A toy robot's left leg is a shell in two halves; this is the outer one. Take x outward from the leg's middle plane, y rearward from the hip and z from the floor.
- Hip: a 4 mm pin at z 77 ends at x 7.5, and the leg swings on it.
- Ankle: the foot has a bearing at z 21.5, about 4.1 mm in bore, from x 12.75 to 19.3, in an instep of 19.2 mm radius. It turns ±8°.
- A second pin, at y −8, z 69, ends at x −0.5 and must not wander out.
- A 5 mm coil spring at z 57.2 pushes rearward on this leg at y 12.7, with under 1 N.
- A cemented 15 mm trim disc with a 4 mm stem, 3 mm long, covers the ankle. It leans in by 6° with the shin, and its stem has a flat underneath, 1.2 mm off the axis.
- The inner half takes 2.2 mm screws.

A 70 N pull along the leg puts 35 N on this ankle. Glossy; 200,000 a year.

Since every axis runs crosswise, I hang the functions on bosses that draw with the shell: ABS, 1.6 mm walls, polished cavity.

The ankle is a moulded trunnion, 3.9 to 4.0 mm thick and 6.6 mm long, tapered like its bearing so that it touches along its length. With 35 N at mid-length, 3.3 mm from the root, it sees 18 MPa. The trim disc's stem goes into a blind socket with a flat. Its 1.5 mm floor keeps cement out of the bearing.

The hip bore is 4.1 mm and blind, and a 1 mm rib crosses it 0.2 mm past the pin, at x 7.7, so the leg itself keeps the pin in. A cross of 1 mm ribs stands 0.5 mm from the end of the second pin for the same purpose. It is turned by 45°, so that the pin's end stays over one of its ribs as the leg swings. Three level ribs are the spring's seat, and an upright one guides its coils.

Two screws from the inner half enter bosses at the shin. The third goes in from this side, at the bottom of an 8.2 mm scoop beside the hip.

The outside is glossy, and plastic much thicker than the 1.6 mm wall would show there as sink marks. A hip bore that ended at x 7.7 would leave 4.7 mm of it; this one runs on beside its rib to x 10.3 and leaves 2.1 mm. The front shin screw's hole runs to x 11 and leaves about 2 mm, where one to x 8 would leave about 4 mm; the rear one ends at x 8, as the outside is nearer there. A solid boss at the second pin would be 3.6 mm thick, and a solid seat for the spring would make up to 4 mm with the wall, so both are 1 mm ribs. Those of the seat lie 2 mm apart from middle to middle, so that all three meet the 5 mm spring.

Three thick places remain: 2.8 mm between the hip bore and the scoop, too little to core, and about 3 mm beside each shin screw's hole, where its boss runs into the wall. They may leave faint marks beside the scoop and at the front and rear of the shin, which the first mouldings must be checked for.

CAD program (CadQuery, mm):

```python
"""Left leg outer."""

import math
import cadquery as cq

INNER, OUTER = -1, 1  # halves parted across x, on the robot's left (+x)
LIMB_WALL = 1.6
RIB = 1.0  # thin enough beside the wall to spare the glossy outside a sink mark
SAG = 0.04  # the hip bore lies this far above its pin, so that the play leaves the robot upright under its weight
LEG_X, HIP_Z, ANKLE_Z = 36.5, 77, 21.5
SMALL = dict(d=2.2, length=6.5, clear=2.5, pilot=1.75, well=4.7, boss=4.6, seat=1.6)
SPIGOT = 1.0  # how far a boss enters its mate
LEG = [(4, 24.2, 24.4, 2.3, 24.4, 2.3), (15, 24.4, 25.7, 2.3, 25.7, 2.3), (23, 24, 25.1, 2.3, 25.1, 2.3), (31, 22.8, 23.3, 2.3, 23.3, 2.3), (38, 21.2, 20.7, 2.3, 20.9, 2.3),
       (45, 19, 17.6, 2.4, 17.8, 2.3), (50.3, 17.2, 14.6, 2.8, 14.7, 2.3), (52.5, 16.9, 14.3, 3, 14.9, 2.3), (57.5, 16, 14.2, 3.2, 14.8, 2.3), (60.5, 15.3, 11.4, 3.5, 14.2, 2.3),
       (63.3, 14.5, 8.8, 4.2, 12.8, 2.3), (65, 14.2, 8.2, 5, 11.8, 2.3), (68, 14.3, 8.2, 5, 12.5, 2.3), (73, 14.1, 8.2, 5, 13, 2.3), (78, 12.4, 8.2, 5, 12.3, 2.3),
       (82, 10, 8.2, 5, 10.4, 2.3), (85, 6, 7.6, 4, 6.4, 2.2), (86.3, 2, 4.5, 3, 2.4, 2)]
SKIRT = [(-40, 33), (-21.5, 32, 2), (-14.5, 19.5, 25), (-7, 8, 7), (7, 8, 7), (13.8, 21.5, 25), (20.3, 35.5, 2), (40, 36.5)]
ARCH = [(23.6, 3), (21.8, 20.5, 14), (13, 30.4, 14), (0, 31.1)]  # the inner edge of the skirt, seen from the front
CUFF = [(-40, 43), (-18.3, 42.4, 3), (-10.3, 31, 16), (-9, 15, 12), (-3, 2)]
THIGH_PAD, THIGH_PAD_RISE = [(10.2, 52, 2), (9.2, 62.6, 2.5)], 0.8
SHIN_GROOVES = [[(-9.9, 40.8), (-10.6, 41.8), (-15, 39.3), (-14.3, 38.3)], [(-7.2, 36.6), (-7.6, 37.7), (-12.6, 36), (-12.1, 34.9)]]
DISC_D = 15
DISC_X = 24.5
DISC_TILT = 6
DISC_STEM, DISC_STEM_L, DISC_KEY, TRUNNION_D = 4, 3, 1.2, 4  # the stem's flat lies DISC_KEY off its axis
HIP_SCREW_Y, SCOOP_D, SCOOP_X = -9, 8.2, 1.5
SHIN_SCREWS = [(-16.7, 37.8), (16.7, 40.3)]
SHIN_HOLES = [12, 9]  # their depths: the front one runs on, so that no thick plastic is left past its end
HIP_PIN_D = 4
HIP_PIN_L = 88
HIP_STOP_X, HIP_BORE_X = HIP_PIN_L / 2 + 0.2 - LEG_X, 10.3  # a rib stops the pin, and the bore runs on beside it to leave an even wall
LINK_Y, LINK_DROP = -8, 8  # the second pin's y, and how far it lies below the hip
ANKLE_PEG_X = 12.5
LEG_SPRING = dict(wire=0.3, d=5, coils=12, free=24)  # 0.057 N/mm
LEG_SPRING_Z, LEG_SPRING_SEAT_Y = 57.2, 12.7
HUB_D = 7.2
HUB_PLAY = 0.1


def running(steps):
    """The sums of the steps so far, from 0."""
    sums = [0]
    for step in steps:
        sums.append(sums[-1] + step)
    return sums


def rank(values, limit):
    """How many of the values do not pass the limit."""
    return sum(value <= limit for value in values)


def spot(axis, u, v, w):
    """The point at w along the axis, and at u and v on the other two in alphabetical order."""
    return cq.Vector(*{"x": (w, u, v), "y": (u, w, v), "z": (u, v, w)}[axis])


def both(half):
    """A line on the right of the middle, and its mirror image: a closed outline."""
    return [*half, *[(-u, *rest) for u, *rest in reversed(half) if u]]


def flipped(points):
    return [(-u, *rest) for u, *rest in points]


def box(u0, u1, v0, v1, r=0):
    return [(u0, v0, r), (u1, v0, r), (u1, v1, r), (u0, v1, r)]


def outline_edges(points, axis, w, grow=0.0):
    """Lines and arcs through points (u, v, corner radius), grown all round."""
    corners = [cq.Vector(p[0], p[1], 0) for p in points]
    hand = math.copysign(1, sum(a.cross(b).z for a, b in zip(corners, corners[1:] + corners[:1])))
    ends = []
    for k, corner in enumerate(corners):
        come, go = (corner - corners[k - 1]).normalized(), (corners[(k + 1) % len(corners)] - corner).normalized()
        turn = math.atan2(come.cross(go).z, come.dot(go))
        out = cq.Vector(come.y + go.y, -come.x - go.x, 0).normalized() * hand
        corner = corner + out * (grow / math.cos(turn / 2))
        bulge = math.copysign(1, turn) * hand
        radius = points[k][2] if len(points[k]) > 2 else 0
        if radius:
            radius = max(radius + grow * bulge, 0.1)
            reach = radius * abs(math.tan(turn / 2))
            ends.append([corner - come * reach, corner - out * (bulge * radius * (1 / math.cos(turn / 2) - 1)), corner + go * reach])
        else:
            ends.append([corner])
    ends = [[spot(axis, p.x, p.y, w) for p in end] for end in ends]
    edges = []
    for end, following in zip(ends, ends[1:] + ends[:1]):
        edges += [cq.Edge.makeThreePointArc(*end)] if len(end) == 3 else []
        edges.append(cq.Edge.makeLine(end[-1], following[0]))
    return edges


def outline(points, axis, w, grow=0.0):
    return cq.Wire.assembleEdges(outline_edges(points, axis, w, grow))


def prism(points, axis, root, tip, draft=0.7, at=None):
    """The outline drawn from root to tip, narrowing by the draft; it has its size at the tip, or at 'at'."""
    slope = math.tan(math.radians(draft)) * math.copysign(1, tip - root)
    if not draft:
        return cq.Solid.extrudeLinear(outline(points, axis, root), [], spot(axis, 0, 0, tip - root))
    return cq.Solid.makeLoft([outline(points, axis, w, slope * ((tip if at is None else at) - w)) for w in (root, tip)], True)


def post(centre, d, axis, root, tip, draft=0.7, at=None):
    """A round boss or pin from root to tip, narrowing by the draft; d across at the tip, or at 'at'."""
    slope = math.tan(math.radians(draft)) * math.copysign(1, tip - root)
    base = cq.Plane(origin=spot(axis, *centre, root), xDir=spot(axis, 0.6, 0.8, 0), normal=spot(axis, 0, 0, tip - root))
    radii = [d / 2 + slope * ((tip if at is None else at) - w) for w in (root, tip)]
    solid = cq.Solid.makeCone(*radii, abs(tip - root)) if draft else cq.Solid.makeCylinder(d / 2, abs(tip - root))
    return solid.moved(base.location)


def beyond(side):
    """All that lies on one side of the parting plane."""
    return cq.Solid.makeBox(300, 600, 600, cq.Vector(0 if side == OUTER else -300, -300, -300))


def section(row, past, lean):
    """Half of a section: from u0 over its widest line to u1, each quarter a superellipse. It starts 'past' behind the parting."""
    s, u0, u1, apex, high, n0, n1 = row
    high, fine = high + past, []
    for k in range(241):
        t = k * math.pi / 240
        half, n = (u0 - apex, n0) if k <= 120 else (u1 - apex, n1)
        rise = math.sin(t) ** (2 / n) if 0 < k < 240 else 0
        u = apex + (half - math.copysign(min(lean * high, 0.5 * abs(half)), half) * rise) * abs(math.cos(t)) ** (2 / n)
        fine.append(cq.Vector(high * rise - past, u, s))
    run = running((b - a).Length for a, b in zip(fine, fine[1:]))
    points = [fine[0]]
    for k in range(1, 12):
        length = run[-1] * k / 12
        i = rank(run, length) - 1
        points.append(fine[i] + (fine[i + 1] - fine[i]) * ((length - run[i]) / (run[i + 1] - run[i])))
    points.append(fine[-1])
    ways = [cq.Vector(way, lean, 0).normalized() * (run[-1] / 12) for way in (1, -1)]
    return cq.Wire.assembleEdges([cq.Edge.makeSpline(points, ways, parameters=list(range(13)), scale=False), cq.Edge.makeLine(fine[-1], fine[0])])


def faired(rows, wall, count):
    """Rows at even steps on curves through the given ones, set in by the wall (out, if it is negative)."""
    gap = lambda a, b: math.hypot(b[0] - a[0], max(abs(b[i] - a[i]) for i in (1, 2, 4)))
    steps = [gap(a, b) for a, b in zip(rows, rows[1:])]
    rates = [[(v - u) / h for u, v in zip(a, b)] for a, b, h in zip(rows, rows[1:], steps)]
    slopes = [rates[0], *([2 * p * q / (p + q) if p * q > 0 else 0 for p, q in zip(a, b)] for a, b in zip(rates, rates[1:])), rates[-1]]
    fine = []
    for k, h in enumerate(steps):
        for t in (i / round(h * 6) for i in range(round(h * 6))):
            fine.append([(1 + 2 * t) * (1 - t) ** 2 * a + t * (1 - t) ** 2 * h * p + t * t * (3 - 2 * t) * b + t * t * (t - 1) * h * q for a, b, p, q in zip(rows[k], rows[k + 1], slopes[k], slopes[k + 1])])
    fine.append(list(rows[-1]))
    if wall:
        stations, pick, inset = [r[0] for r in fine], min if wall > 0 else max, []
        for r in fine:
            near = [(q, math.copysign(math.sqrt(abs(wall**2 - (q[0] - r[0]) ** 2)), wall)) for q in fine[rank(stations, r[0] - abs(wall)):rank(stations, r[0] + abs(wall))]]
            u0, u1, high = -pick(-q[1] - w for q, w in near), pick(q[2] - w for q, w in near), pick(q[4] - w for q, w in near)
            if stations[0] + wall <= r[0] <= stations[-1] - wall and u1 - u0 > 3 and high > 1.2:
                inset.append([r[0], u0, u1, min(max(r[3], u0 + 1.4), u1 - 1.4), high, *r[5:]])
        fine = inset
    run = running(gap(a, b) for a, b in zip(fine, fine[1:]))
    even = []
    for k in range(count):
        length = run[-1] * k / (count - 1)
        i = min(rank(run, length), len(run) - 1) - 1
        even.append([a + (b - a) * (length - run[i]) / (run[i + 1] - run[i]) for a, b in zip(fine[i], fine[i + 1])])
    return even


def form(rows, wall=0.0, count=20, past=1.3, draft=1.5):
    """One half of a sculpted body, lofted through rows (station, u0, u1, u of the widest line, height, fullness toward u0 and u1).
    It reaches a little past its parting plane, where the piece is cut off last."""
    return cq.Solid.makeLoft([section(row, past + 0.15 * wall, math.tan(math.radians(draft))) for row in faired(rows, wall, count)])


def on_skin(body, skin, y, z):
    """Where a line along x leaves the body, and how squarely it meets the skin there; None if it passes by."""
    line = cq.Edge.makeLine(cq.Vector(-10, y, z), cq.Vector(60, y, z))
    hits = [vertex.X for vertex in line.intersect(body).Vertices()]
    if not hits:
        return None
    return max(hits), abs(skin.normalAt(cq.Vector(max(hits), y, z)).normalized().x)


def field(points, low, high, bevel, step=1.6):
    """The outline drawn through a half shell, with a flank that slopes from the body 'low' to the body 'high'.
    With a positive bevel it is wider below, and bounds a raised panel; with a negative one it bounds a sunk one."""
    rings = []
    counts = [max(round(edge.Length() / step), 2) for edge in outline_edges(points, "x", 0)]
    for body, grow, lift, end in ((low, bevel / 2, -0.2, -8), (high, -bevel / 2, 0.2, 48)):
        skin = max(body.Faces(), key=lambda face: face.Area())
        marks = [edge.positionAt(k / count) for edge, count in zip(outline_edges(points, "x", 0, grow), counts) for k in range(count)]
        hits = [on_skin(body, skin, p.y, p.z) for p in marks]
        heights = [hit[0] + lift / max(hit[1], 0.3) if hit else lift - 2 for hit in hits]
        flat = [cq.Vector(end, p.y, p.z) for p in marks]
        draped = [cq.Vector(h, p.y, p.z) for p, h in zip(marks, heights)]
        for ring in (flat, draped) if end < 0 else (draped, flat):
            closed, start, edges = ring + ring[:1], 0, []
            for count in counts:
                edges.append(cq.Edge.makeSpline(closed[start:start + count + 1], parameters=list(range(count + 1))))
                start += count
            rings.append(cq.Wire.assembleEdges(edges))
    return cq.Solid.makeLoft(rings, True)


def leg_form(wall):
    rows = [(z, -depth, depth, 0, *sizes[2:]) for z, depth, *sizes in LEG]
    return form([(*row, row[-1]) for row in rows], wall, 44, past=0.6)


def disc_plane(x):
    """The flat under an ankle disc, leaning in with the shin."""
    tilt = math.radians(DISC_TILT)
    return cq.Plane(origin=(x, 0, ANKLE_Z), xDir=(0, 1, 0), normal=(math.cos(tilt), 0, math.sin(tilt)))


def leg_skin():
    body, cuff_form, pad_form = leg_form(0), leg_form(-0.7), leg_form(-THIGH_PAD_RISE)
    cuffs = [field([*line, (line[0][0], 2)], body, cuff_form, 1.2).intersect(cuff_form) for line in (CUFF, flipped(CUFF))]
    bulge = post((HIP_SCREW_Y, HIP_Z), SCOOP_D - 0.4, "x", -1.5, SCOOP_X + 1)
    pad = field(both(THIGH_PAD), body, pad_form, 1.2, 1).intersect(pad_form)
    return body.fuse(*cuffs, pad, bulge)


def toe_arch():
    return prism(both(ARCH), "y", -40, 0, 0)


def above_skirt():
    return prism([*SKIRT, (40, 100), (-40, 100)], "x", -3, 30, 1, at=15).cut(toe_arch())


def pilot_boss(at, screw, meet, root):
    """The boss that takes the thread: from its root to the face where it meets its mate, and into that by the spigot."""
    return post(at, screw["boss"], "x", root, meet - SPIGOT, 0.6)


def pilot_hole(at, screw, meet, depth):
    mouth = meet - SPIGOT
    return post(at, screw["pilot"], "x", mouth - 0.5, mouth + depth, 0.6, at=mouth + 2)


def half_shell(skin, room):
    return skin.intersect(beyond(OUTER)).cut(room)


def within(features, body):
    """Bosses, ribs and holes, ended at or inside the wall; behind the parting they stand free."""
    room = body.fuse(beyond(INNER))
    return [feature.intersect(room) for feature in features]


LINK_Z = HIP_Z - LINK_DROP
ANKLE, HIP_SCREW, ANKLE_BOSS_X = (0, ANKLE_Z), (HIP_SCREW_Y, HIP_Z), 19.6


def disc_stem(root, tip, grow=0.0):
    """With a flat underneath, so that the leaning disc goes in one way only."""
    flat = prism(box(-5, 5, ANKLE_Z - DISC_KEY - grow / 2, ANKLE_Z + 5), "x", root, tip, 0.6)
    return post(ANKLE, DISC_STEM + grow, "x", root, tip, 0.6).intersect(flat)


def leg_shell():
    """With the trunnion on which the foot turns, the flat and the blind socket for its ankle disc, and the seat and guide of the leg spring."""
    shell = half_shell(leg_skin(), leg_form(LIMB_WALL)).intersect(above_skirt())
    seat = post((0, 0), DISC_D + 2, "z", 4, 0).moved(disc_plane(DISC_X - 1.4).location)
    rib = lambda y0, y1, z=LEG_SPRING_Z, high=8: prism(box(y0, y1, z - high / 2, z + high / 2), "x", 16, 0, 0.6, at=2)
    seat_ribs = [rib(LEG_SPRING_SEAT_Y, 18, LEG_SPRING_Z + step, RIB) for step in (-2, 0, 2)]  # all three meet the spring's end
    guide = rib(LEG_SPRING_SEAT_Y - 2.9, LEG_SPRING_SEAT_Y - 1.7).cut(post((0, LEG_SPRING_Z), LEG_SPRING["d"] + 0.6, "y", 0, 20, 0))
    pads = within([seat, post(ANKLE, DISC_STEM + 3.4, "x", 27, ANKLE_BOSS_X), *seat_ribs, guide], leg_form(0.8))
    r, tip = TRUNNION_D / 2, ANKLE_PEG_X + 0.5
    trunnion = (
        cq.Workplane(cq.Plane(origin=(0, 0, ANKLE_Z), xDir=(0, 0.6, 0.8), normal=(0, 0.8, -0.6)))
        .polyline([(0, tip), (r - 0.45, tip), (r - 0.05, tip + 0.4), (r + 0.02, ANKLE_BOSS_X + 0.5), (0, ANKLE_BOSS_X + 0.5)])
        .close()
        .revolve(360, (0, 0, 0), (0, 1, 0))
        .val()
    )
    flat = post((0, 0), DISC_D + 0.3, "z", 5, 0, 9).moved(disc_plane(DISC_X).location)
    return shell.fuse(*pads, trunnion).cut(flat, disc_stem(28, DISC_X - DISC_STEM_L - 0.4, 0.06))


def make_left_leg_outer():
    # a cross that keeps the second pin in, with one rib along the pin's swing
    cross = [
        prism(box(-1.9, 1.9, -RIB / 2, RIB / 2), "x", 14, 0, 0.5, at=10)
        .rotate(cq.Vector(0, 0, 0), cq.Vector(1, 0, 0), turn)
        .translate(cq.Vector(0, LINK_Y + 0.3, LINK_Z - 0.3))
        for turn in (-45, 45)
    ]
    features = within(
        [
            *[pilot_boss(at, SMALL, 0, 24) for at in SHIN_SCREWS],
            post(HIP_SCREW, SCOOP_D + 2.4, "x", 14, 0),
            post((0, HIP_Z), HUB_D, "x", 14, 0),
            prism(box(HIP_SCREW_Y, 0, HIP_Z - 1.4, HIP_Z + 1.4), "x", 14, 0),
            *cross,
        ],
        leg_form(0.8),
    )
    groove_floor = leg_form(0.5)
    grooves = [prism([(*corner, 0.4) for corner in line], "x", 26, 10, at=18).cut(groove_floor) for line in SHIN_GROOVES]
    pin_stop = prism(box(-3, 3, HIP_Z - RIB / 2, HIP_Z + RIB / 2), "x", HIP_BORE_X + 1, HIP_STOP_X)
    holes = [
        post(HIP_SCREW, SCOOP_D, "x", 16, SCOOP_X),
        post(HIP_SCREW, SMALL["clear"], "x", 2, -1, 0),
        post((0, HIP_Z + SAG), HIP_PIN_D + HUB_PLAY, "x", -1, HIP_BORE_X, 0.5, at=HIP_STOP_X).cut(pin_stop),
        *[pilot_hole(at, SMALL, 0, depth) for at, depth in zip(SHIN_SCREWS, SHIN_HOLES)],
    ]
    return leg_shell().fuse(*features).clean().cut(*grooves).cut(*holes).clean()


result = cq.Workplane(obj=make_left_leg_outer())
```
